- Light-tight cover for the grating rooms of a spectrophotometer, opened only for alignment.
- Datum: the grating's axis, at the level of the walls' tops; x/y in plan.
- Walls, 2.4 thick, of black glass-filled PBT. Their middles run through −82/−27, 70/−27, 100/13, 121/53, 59/126.5 and −82/126.5. A partition runs through 100/13, 48/75 and 48/126.5. A tunnel, x −36 to 15, leads on from y 126.5 to the sample chamber's wall at 226. At 15/226 that wall turns back along the tunnel's side to 15/198, then runs on to 45.5/198.
- Screw bosses, level with the walls: −70/−15, −70/112, 71/29, −24/185, for 2.9 screws.
- Slit and mask plates stand inside the rooms, up to 2.45 from the walls' middles. Their tops are 0.5 below the datum, so light could pass over them.
- The chamber's foam gasket lies on its wall and reaches 5 outside the wall's middle. It needs support there.
- The case passes at least 3 above the walls. Over the bosses it leaves room for the screws' heads, 2.4 high.
- Lamps warm one side. Their room's walls meet the grating rooms from outside, and are cut away for the lid to 4.2 from the middles of the grating rooms' walls and 4.5 below the datum. Yearly need: 2,000.

Light can get in at three places: round the edge, over the slit plates, and where the lid meets the chamber's gasket. Each gets its own feature on a plate 2 thick, which leaves 1 under the case.

- **Edge:** a skirt 2 thick reaches 4 down outside the walls, so light would have to turn two corners.
- **Slit plates:** a rib 1.6 thick hangs 4 down inside the rooms. It starts 2.8 from the walls' middles, just clear of the plates, and laps their tops by 3.5.
- **Gasket:** the lid is cut back to the foam's edge. A tongue, level with the walls' tops, runs 2.2 under the foam, which then seals the joint from above.

The outline has slanted walls and a tunnel, and the skirt follows it, which suits a moulding. Black PBT-GF30 absorbs stray light and expands with the frame's walls when the lamps warm them. Four 3.8 holes take the screws. All features point down, so the mould needs no slides.

CAD program (FreeCAD, mm):

```python
"""Optics lid. The brief's datum lies at x 152, y -188, z 99 here."""

import math
import FreeCAD as App
import Part
from FreeCAD import Vector

DRAFT = 1
RIM = 99
GRATING_AT, ARM, ENTRANCE = Vector(152, -188, 0), 125, 40  # 1200 lines/mm, 50 degrees between the arms: 1100 nm at 46.7 degrees
PORT = 1.45  # from a wall's middle to the plate bonded on it
MASK_U, CHAMBER_X, CHAMBER_Y = -40, 197.5, (38, 172)
OPTICS_SCREWS = [(82, -203), (82, -76), (223, -159), (128, -3)]


def polar(r, angle):
    return Vector(r * math.cos(math.radians(angle)), r * math.sin(math.radians(angle)), 0)


def wall(at, ends):
    return [Vector(at.x - (y - at.y) * math.tan(math.radians(ENTRANCE)), y, 0) for y in ends]


EXIT_Y = GRATING_AT.y + ARM + PORT
SLIT_WALL = wall(GRATING_AT + polar(ARM + PORT, ENTRANCE), (-135, EXIT_Y))
MASK_WALL = wall(GRATING_AT + polar(ARM + MASK_U, ENTRANCE), (-175, -113))
PARTITION = [*MASK_WALL, Vector(MASK_WALL[1].x, EXIT_Y, 0)]
ANTECHAMBER = SLIT_WALL + PARTITION[::-1]  # keeps the white light that would miss the grating
MONOCHROMATOR = [Vector(70, -215, 0), Vector(222, -215, 0), *PARTITION, Vector(70, EXIT_Y, 0)]
TUNNEL_X = (116, 167)
CHAMBER = [
    Vector(30, CHAMBER_Y[0], 0),
    Vector(TUNNEL_X[1], CHAMBER_Y[0], 0),
    Vector(TUNNEL_X[1], 10, 0),
    Vector(CHAMBER_X, 10, 0),
    Vector(CHAMBER_X, CHAMBER_Y[1], 0),
    Vector(30, CHAMBER_Y[1], 0),
]
# round the antechamber, the monochromator and the tunnel
COVERED = [
    *MONOCHROMATOR[:3],
    *SLIT_WALL,
    Vector(TUNNEL_X[1], EXIT_Y, 0),
    Vector(TUNNEL_X[1], CHAMBER_Y[0], 0),
    Vector(TUNNEL_X[0], CHAMBER_Y[0], 0),
    Vector(TUNNEL_X[0], EXIT_Y, 0),
    MONOCHROMATOR[-1],
]


def grown(points, by):
    """The counterclockwise outline with its sides moved outward, corners kept sharp."""
    moved = []
    for a, b, c in zip(points[-1:] + points[:-1], points, points[1:] + points[:1]):
        u = (b - a).normalize()
        v = (c - b).normalize()
        moved.append(b + Vector(u.y + v.y, -u.x - v.x, 0) * (by / (1 + u.dot(v))))
    return moved


def drafted(points, z0, z1, draft=DRAFT):
    """The outline drawn from level z0 to z1, narrowing on the way by the draft."""
    end = grown(points, -abs(z1 - z0) * math.tan(math.radians(draft)))
    wires = []
    for outline, z in ((points, z0), (end, z1)):
        corners = [Vector(q.x, q.y, z) for q in outline]
        wires.append(Part.makePolygon(corners + corners[:1]))
    return Part.makeLoft(wires, True, True)


def gasket_outline():
    return grown(CHAMBER, 5)


def tongue_outline():
    outer, inner = grown(CHAMBER, 7.2), grown(CHAMBER, 2.8)
    x0, x1 = TUNNEL_X[0] + 1.7, TUNNEL_X[1] - 1.7
    return [
        Vector(x0, outer[1].y, 0),
        outer[1],
        outer[2],
        Vector(x1, outer[2].y, 0),
        Vector(x1, inner[2].y, 0),
        inner[2],
        inner[1],
        Vector(x0, inner[1].y, 0),
    ]


def room_lid(covered, screws):
    """A lid that lies on the walls, with a skirt round them; a tongue reaches under the chamber's gasket."""
    lid = drafted(grown(covered, 3.6), RIM - 4, RIM + 2)
    lid = lid.cut(drafted(grown(covered, 1.6), RIM - 4, RIM))
    lid = lid.cut(drafted(gasket_outline(), RIM - 4, RIM + 2, -DRAFT))
    lid = lid.fuse(drafted(tongue_outline(), RIM, RIM - 2))
    for x, y in screws:
        lid = lid.cut(Part.makeCylinder(3.8 / 2, 2, Vector(x, y, RIM)))
    return lid


lid = room_lid(COVERED, OPTICS_SCREWS)
for room in (ANTECHAMBER, MONOCHROMATOR):  # a rib laps the top edges of slits and mask
    rib = drafted(grown(room, -2.8), RIM, RIM - 4)
    rib = rib.cut(drafted(grown(room, -4.4), RIM, RIM - 4, -DRAFT))
    lid = lid.fuse(rib)

result = lid.removeSplitter()
Part.show(result)
```
